Requirements for the foot of a guardrail post:

1. A 32 mm steel tube stands on its middle and is welded to it.
2. It screws down to seats on a machine's deck. Each has four M8 threads at the corners of a 56 mm square; the smallest seat is 80 mm square.
3. The guardrail is pushed outward with 500 N, 1133 mm above the foot's upper face, from any side.
4. The railing comes off in one piece for transport, so the screws must be reached from above.
5. People walk beside it.

A machine has 12 of them, which makes 240 a year.

The push becomes a moment of 500 × 1145 = 572 Nm at the seat. A square plate resists it equally from every side, so I use 80 × 80 mm, the size of the smallest seat, laser-cut from S235.

Tipping about one edge, the far pair of screws works on 68 mm: 8.4 kN, or 4.2 kN each, which M8 holds easily. The plate presses on its seat at that edge with the same 8.4 kN, 24 mm from the tube's wall, which bends it with 202 Nm.

At 12 mm thick the stress is 105 MPa. At 8 mm it would be 237 MPa, and S235 would yield.

The four holes are 9 mm, clear for M8, and sit outside the tube where a key reaches them. The corners are rounded to 6 mm because people pass close by. Left as the laser cuts them, the plate's edges would be sharp enough to cut a hand or an ankle, so they are broken by 0.3 mm all round, on both faces.

The model, in build123d:

```python
"""Stanchion foot."""

from build123d import *

CLEAR = {3: 3.4, 4: 4.5, 5: 5.5, 6: 6.6, 8: 9, 10: 11, 12: 13.5, 16: 17.5, 20: 22}
SIDES = (-1, 1)
DUCT_D = 50
SHOE, SHOE_T, SHOE_SCREWS = 80, 12, 56  # each stanchion's foot plate, bolted to the seat or to a pad on the deck
DOWN = (Align.CENTER, Align.CENTER, Align.MAX)
CUT = Mode.SUBTRACT


def corners(dx, dy, at=(0, 0)):
    return [(at[0] + a * dx / 2, at[1] + b * dy / 2) for a in SIDES for b in SIDES]


def outline(points):
    """A polygon; a third value rounds that corner."""
    with BuildSketch() as sketch:
        Polygon(*[p[:2] for p in points], align=None)
        for x, y, radius in (p for p in points if len(p) == 3):
            fillet(sketch.vertices().sort_by_distance((x, y, 0))[0], radius)
    return sketch.sketch


def slab(shape, amount, plane=Plane.XY, mode=Mode.ADD, both=False):
    """Extrudes a sketch, or the polygon through a list of points, from the plane."""
    extrude(plane * (outline(shape) if isinstance(shape, list) else shape), amount, dir=plane.z_dir, mode=mode, both=both)


def rectangle(w, h, radius, at=(0, 0)):
    return [(at[0] + a * w / 2, at[1] + b * h / 2, *([radius] if radius else [])) for a, b in ((-1, -1), (1, -1), (1, 1), (-1, 1))]


def drill(plane, spots, d, depth):
    with Locations(plane), Locations(*spots):
        Cylinder(d / 2, depth, align=DOWN, mode=CUT)


def break_edges(sheet, t, size):
    """Chamfers the cut edges on both faces of a sheet t thick, but not the bend lines or the screw holes; size 0 leaves it as cut."""
    if size:
        normals = {}
        for side in sheet.faces():
            for edge in side.edges():
                normals.setdefault(edge, []).append(side.normal_at(edge @ 0.5))
        square = [edge for edge, pair in normals.items() if abs(pair[0].dot(pair[-1])) < 0.01 and abs(edge.length - t) > 0.01]
        chamfer([edge for edge in square if not edge.is_closed or edge.radius > DUCT_D / 2], size)


shoe_holes = lambda at=(0, 0): corners(SHOE_SCREWS, SHOE_SCREWS, at)
points = rectangle(SHOE, SHOE, 6)
t = SHOE_T
spots = shoe_holes()
m = 8
edge = 0.3  # break on the cut edges, which people walk beside

with BuildPart() as part:
    slab(points, t)
    break_edges(part, t, edge)
    drill(Plane.XY.offset(t), spots, CLEAR[m], t)

result = part.part
```
